A clear acrylic dome closes the camera end of an underwater housing, and this part holds it on. The dome is 92 mm across, with a rim 104 mm in diameter and 5 mm thick that sits on the housing's flat face over an O-ring of 96 mm mean diameter. That face is 120 mm across and has six M3 threads, 6.5 mm deep, on a 110 mm circle. Sea water presses the dome inward at depth, but at the surface the air inside can reach 0.7 bar over the outside before a valve opens. The camera's view through the dome must stay free. Forty are needed a year.

At depth the water does the clamping, so the ring is sized at the surface. There the 0.7 bar inside lifts the dome with 0.07 x 7,240 mm² = 507 N, and the O-ring, a 2 mm cord squeezed by a fifth, pushes with roughly 1.5 N/mm x 302 mm = 450 N more. Together that is about 960 N, or 160 N a screw. It must press evenly on brittle acrylic. I turn it from 6061-T6, which stays flat and stands the sea once anodised.

The rebate for the rim is 104.4 mm across and 4.8 mm deep, 0.2 mm less than the rim. The ring therefore never lands on the housing, and the screws' force goes into the rim and its O-ring. With 8 mm of thickness, a 3.2 mm lip lies over the rim.

The opening is 93 mm, which clears the dome by 0.5 mm all round, and it flares to 95 mm at the front. Six 3.4 mm holes match the 110 mm circle. They leave only 1.1 mm to the rebate, but the 120 mm outside keeps 3.3 mm beyond them.

CAD program (CadQuery, mm):

```python
"""Dome ring."""

import cadquery as cq

CLEAR = {3: 3.4, 4: 4.5, 5: 5.5}
FLANGE_D = 120
BOLT_R = 55
DOME_R = 46
DOME_RIM = 104
DOME_RIM_T = 5
RING_T = 8
RING_GAP = 0.2


def half_section(points):
    """(diameter, z) corners of a turned piece."""
    return cq.Workplane("XZ").polyline([(d / 2, z) for d, z in points]).close()


rebate = DOME_RIM_T - RING_GAP
ring = (
    half_section([(DOME_RIM + 0.4, 0), (FLANGE_D, 0), (FLANGE_D, RING_T - 0.4), (FLANGE_D - 0.8, RING_T), (2 * DOME_R + 3, RING_T), (2 * DOME_R + 1, RING_T - 1),
                  (2 * DOME_R + 1, rebate), (DOME_RIM + 0.4, rebate)])
    .revolve(360, (0, 0, 0), (0, 1, 0))
    .faces(">Z").workplane(origin=(0, 0, RING_T))
    .polarArray(BOLT_R, 30, 360, 6)
    .hole(CLEAR[3])
)

result = ring
```
